Two hand valves stand on a vessel's lid; this piece holds the seat and ports of one. Origin: the vertical port axis crosses the horizontal stem axis. "Out" is towards the knob.
- Lid, 304L: top 11.6 mm below, underside 23.1 mm below, 9.6 mm hole on the port axis, countersunk at 90 degrees to 10.8 mm on top. Sealed from below.
- 6.35 mm tubes join above and below.
- The other valve's port axis lies 20.6 mm behind; the two should brace each other.
- Bonnet, 316L: 14.29 mm outside, 11.1 mm bore, pilot 12.76 x 0.4 mm, shoulder 10.4 mm out.
- Stem, shut: 90 degree cone with its 4 mm circle 0.53 mm out; 7 mm collar from 1.75 mm; head 10.4 mm across from 4.7 to 7.2 mm, to be guided. Lift 1.6 mm.
- Lower port under the seat, upper port to the stem's room; 7 mm² or more.
- 69 bar; 1.6 kN on the seat.
- 400 a year.

The block is milled from 316L, 20.6 mm square and 17.7 mm long. Its back lies 10.3 mm behind the port axis and touches the other valve. Bevels at the back take tack welds.

A 13 mm foot stands on the lid and keeps the block 1.3 mm clear. The 9.5 mm lower boss reaches 25.1 mm down, 2 mm through the lid, where it is welded. Both bosses have sockets 6.4 mm wide and 6 mm deep for the tubes.

Straight drillings would run level with the seat's edge. I tilt both 3.8 mm passages by 11 degrees: the lower runs back into the bore under the seat, the upper runs out into the chamber.

The chamber is 10.5 mm wide and guides the stem's head. It is bored in one chucking with the seat, so the cone lands true. The seat is cut at 120 degrees and lapped; the 90 degree cone touches only its 4 mm inner edge. A weld neck tapers to 14.29 mm, matching the bonnet's wall.

CAD program (build123d, mm):

```python
"""Valve body. The origin is on the stem axis at the back face, 10.3 mm behind the port axis; z runs out along the stem, y up."""

from math import radians, tan
from build123d import *

FLANGE_T = 12.7
RECESS_DEPTH = 1.2
BLOCK, BLOCK_LEN, PORT_AT = 20.6, 17.7, 10.3
BOSS_D, BOSS_END, BOSS_TIP_D, BOSS_TAPER, BOSS_FILLET = 9.5, 20, 7.5, 1.4, 0.5
VALVE_RISE, BOSS_PROUD = 11.6, 2  # the stem above the lid; the lower boss's tip under the lid's recess
LOWER_BOSS_END = VALVE_RISE + FLANGE_T - RECESS_DEPTH + BOSS_PROUD
FOOT_D = 13  # stands on the lid
BEAD_D, BEAD_H, BEAD_R = 20.4, 3, 6
TACK_W, TACK_DEPTH, TACK_ANGLE = 0.9, 1.5, 30  # bevel for the tack weld between the bodies; its bead is left off
SOCKET_D, SOCKET_DEPTH = 6.4, 6  # for 1/4 in tube
CHAMBER_D, SEAT_AT = 10.5, 11
SEAT_D, SEAT_LIP_D, SEAT_ANGLE, SEAT_DEPTH = 4, 4.6, 120, 6.5  # wider than the tip's cone, which meets its inner edge
SEAT_EDGE_AT = SEAT_AT - (SEAT_LIP_D - SEAT_D) / 2 / tan(radians(SEAT_ANGLE / 2))
PASSAGE_D, PASSAGE_ANGLE, SEAT_PASSAGE, CHAMBER_PASSAGE = 3.8, 11, 19, 10
PORT_SIDES = [(-1, LOWER_BOSS_END, SEAT_PASSAGE), (1, BOSS_END, CHAMBER_PASSAGE)]  # under the seat; into the chamber
POINT_SLOPE = 1 / tan(radians(118 / 2))  # of a twist drill's point
PILOT_H = 0.4
PILOT_SEAT_D = 12.8
ROOT_D, ROOT_LEN = 11.1, 1.4  # room for the root bead, to each side of the seam at the body
THREAD_D = 14.29
BONNET_AT = BLOCK_LEN + BEAD_H
ROOT_SLOPE = (ROOT_D - CHAMBER_D) / 2
CHAMBER = [(PILOT_SEAT_D, BONNET_AT), (PILOT_SEAT_D, BONNET_AT - PILOT_H), (ROOT_D, BONNET_AT - PILOT_H),
           (ROOT_D, BONNET_AT - ROOT_LEN + ROOT_SLOPE), (CHAMBER_D, BONNET_AT - ROOT_LEN), (CHAMBER_D, SEAT_AT)]
ON_BASE = (Align.CENTER, Align.CENTER, Align.MIN)


def turned(*outline):
    """The solid that a closed outline of points (diameter, z) sweeps round the z axis."""
    with BuildPart() as part:
        with BuildSketch(Plane.XZ):
            Polygon(*[(d / 2, z) for d, z in outline], align=None)
        revolve(axis=Axis.Z)
    return part.part


def drill(d, depth):
    """What a twist drill takes away, from z = 0 down."""
    return turned((0, 0), (0, -depth - d / 2 * POINT_SLOPE), (d, -depth), (d, 0))


with BuildPart() as body:
    Box(BLOCK, BLOCK, BLOCK_LEN, align=ON_BASE)
    with BuildSketch(Plane.XY.offset(PORT_AT)):  # a boss with a tube socket at each port
        for side, end, _ in PORT_SIDES:
            Polygon(*[(d / 2, side * y) for d, y in (
                (0, 0), (BOSS_D, 0), (BOSS_D, end - BOSS_TAPER), (BOSS_TIP_D, end),
                (SOCKET_D, end), (SOCKET_D, end - SOCKET_DEPTH), (0, end - SOCKET_DEPTH))][::side], align=None)
        Rectangle(FOOT_D / 2, VALVE_RISE, align=(Align.MIN, Align.MAX))
    revolve(axis=Axis((0, 0, PORT_AT), (0, 1, 0)))
    roots = body.edges().filter_by(GeomType.CIRCLE).filter_by_position(Axis.Y, -VALVE_RISE - 1, BLOCK / 2 + 1)
    fillet(roots.filter_by(lambda edge: edge.radius < FOOT_D / 2 - 1), BOSS_FILLET)
    with BuildSketch(Plane.XZ):  # weld neck
        with BuildLine():
            RadiusArc((BEAD_D / 2, BLOCK_LEN), (THREAD_D / 2, BONNET_AT), -BEAD_R)
            Polyline((THREAD_D / 2, BONNET_AT), (0, BONNET_AT), (0, BLOCK_LEN), (BEAD_D / 2, BLOCK_LEN))
        make_face()
    revolve(axis=Axis.Z)
    add(turned((0, BONNET_AT), *CHAMBER, (SEAT_LIP_D, SEAT_AT), (SEAT_D, SEAT_EDGE_AT), (0, SEAT_EDGE_AT)), mode=Mode.SUBTRACT)
    with Locations((0, 0, SEAT_AT)):
        add(drill(SEAT_D, SEAT_DEPTH), mode=Mode.SUBTRACT)
    for side, end, depth in PORT_SIDES:
        with Locations(Location((0, side * (end - SOCKET_DEPTH), PORT_AT), (-side * 90 - PASSAGE_ANGLE, 0, 0))):
            with Locations((0, 0, 1)):
                add(drill(PASSAGE_D, depth + 1), mode=Mode.SUBTRACT)
    with BuildSketch():
        with GridLocations(BLOCK, 0, 2, 1):
            SlotCenterPoint((0, BLOCK / 4), (0, 0), 2 * TACK_W)
    extrude(amount=TACK_DEPTH, taper=TACK_ANGLE, mode=Mode.SUBTRACT)

result = body.part
```
